A spool of welding wire, up to 300 mm across, turns on the side of the robot. Hands and sleeves must not get in behind it. This part closes the rear of the guard and carries the rest of it.

Origin: the spindle axis. The part lies flat on an upright plate with M5 threads at x = −40 and 50 mm, each at z = ±100 mm. The spindle has a 40 mm collar against the same plate. The spool's rear flange turns 14 mm in front of the plate. Its hub, 110 mm across, turns nearer, with a screw head 5 mm from the plate. A polycarbonate band, 2 mm thick with an inner radius of 155 mm, wraps 263° of this part's edge and has no other support.

Shop temperatures vary by 40 K over the year. Someone will lean on the guard sooner or later. 400 a year.

The band gets all its support from this edge, so the disc is polycarbonate too: the two bond well and grow alike with heat. It is laser cut from 3 mm smoked sheet, and the edge, which the laser browns, is scraped clean for the glue.

The radius is 155 mm, to fit just inside the band. The glue line is then 711 mm long and 3 mm wide, about 2,100 mm². A 300 mm spool keeps 5 mm of room inside the band.

A 44 mm hole clears the spindle's collar by 2 mm, so the disc doesn't get trapped under it.

The four screw holes are 7 mm for M5. Polycarbonate grows about 0.065 mm per metre and kelvin: 200 mm over 40 K gives 0.5 mm, and the holes allow 1 mm each way. Tight holes would start cracks.

Low button heads end 5.75 mm above the plate, 8 mm short of the turning flange. The sheet itself stays 2 mm behind the hub's screw head.

The part in CadQuery (millimetres):

```python
"""Spool guard back, drawn lying flat: the upright plate's z runs along Y here, and Z = 0 is the face on the plate."""

import cadquery as cq


def grid(us, vs):
    return [(u, v) for v in vs for u in us]


GUARD_SCREWS = grid((-40, 50), (-100, 100))
GUARD_R = 155
GUARD_BACK_T = 3

result = (
    cq.Workplane("XY")
    .circle(GUARD_R)
    .circle(22)
    .pushPoints(GUARD_SCREWS)
    .circle(7 / 2)
    .extrude(GUARD_BACK_T)
)
```
